The crossbeam of a router is a closed box of bent and flat steel plate, 2,920 mm long, with a heavy carriage hanging on its front face that tries to twist it out of square. Five inner walls, 540 mm apart, must hold the section's shape. Inside, the box is 261 mm deep and 364 mm high; its two rear corners are bends with 12 mm inside radius, and the front plate is welded on afterwards. Cables pass through all five, in a bundle up to 120 mm wide, about 45 mm below mid-height. The beam moves at up to 70 m/min, so mass counts. We build 100 routers a year. That makes 500 walls a year.

To keep a box square, a wall must touch all four sides. A full plate would be far stiffer than a rim, since shear loads its middle as much as its edge, but the cables must get through. So I make a frame: 6 mm S235, laser-cut to 261 x 364 mm, with a window of 201 x 254 mm.

What remains is a rim 30 mm wide at front and rear and 55 mm at top and bottom. The window lets the cable bundle through with room to spare and takes weight out of a part that is accelerated all day. Its corners have 50 mm radii, because twisting bends the frame most at the corners.

Nothing holds the cables up between the ends of their run, so they sag onto the window's lower edge and rub there whenever the beam moves. An edge left sharp from the laser would cut into their sheaths, and one of them is a 400 V motor lead. So I round both edges to 2 mm all round the window, which leaves 2 mm of flat between them. This is done before the wall is welded in, because nobody can reach them afterwards.

The two rear corners are cut off by 20 mm. A square corner would foul the 12 mm bends and hold the wall off the sheet. The front corners stay square, since the front plate meets them flat.

The wall is welded to the bent shell while the front is still open.

The part in OpenSCAD (millimetres):

```openscad
// Beam bulkhead.

$fn = 144;

PLATE = 8;  // welded plate
WALL_T = 6;
CABLE_EDGE_R = 2;  // the cables sag onto the window's edges
BEAM_H = 380;
BEAM_BACK = -128;
BEAM_FACE = 152;
BEAM_FACE_T = 11;

back = BEAM_BACK + PLATE;
front = BEAM_FACE - BEAM_FACE_T;
top = BEAM_H / 2 - PLATE;
clip = 20;
window_r = 50;
eps = 0.01;

// A rounded rectangle's points at height z, grown by d on every side.
function oblong(x0, x1, y0, y1, radius, d, z) =
    let (
        n = $fn / 4,
        centres = [
            [x1 - radius, y1 - radius],
            [x0 + radius, y1 - radius],
            [x0 + radius, y0 + radius],
            [x1 - radius, y0 + radius]
        ]
    )
    [for (c = [0:3], i = [0:n])
        let (a = 90 * (c + i / n))
        [centres[c][0] + (radius + d) * cos(a),
         centres[c][1] + (radius + d) * sin(a),
         z]];

// The window's cutter, flared at both faces to round the edges.
module window() {
    r = CABLE_EDGE_R;
    flat = WALL_T / 2 - r;
    steps = $fn / 18;

    // [growth, height] from the lower face to the upper one
    flare = concat(
        [[r, -WALL_T / 2 - eps]],
        [for (i = [0:steps]) let (a = 90 * i / steps - 90)
            [r - r * cos(a), -flat + r * sin(a)]],
        [for (i = [0:steps]) let (a = 90 * i / steps)
            [r - r * cos(a), flat + r * sin(a)]],
        [[r, WALL_T / 2 + eps]]
    );
    n = $fn + 4;  // points in a ring
    last = len(flare) - 1;

    polyhedron(
        points = [for (f = flare)
            each oblong(back + 30, front - 30, 55 - top, top - 55, window_r, f[0], f[1])],
        faces = concat(
            [[for (i = [0:n - 1]) i]],
            [for (k = [0:last - 1], i = [0:n - 1])
                let (j = (i + 1) % n, low = k * n, high = low + n)
                each [
                    [low + i, high + i, high + j],
                    [low + i, high + j, low + j]
                ]],
            [[for (i = [n - 1:-1:0]) last * n + i]]
        ),
        convexity = 4
    );
}

module beam_bulkhead() {
    rotate([90, 0, 0])
        difference() {
            linear_extrude(WALL_T, center = true)
                polygon([
                    [front, top],
                    [back + clip, top],
                    [back, top - clip],
                    [back, clip - top],
                    [back + clip, -top],
                    [front, -top]
                ]);
            window();
        }
}

beam_bulkhead();
```
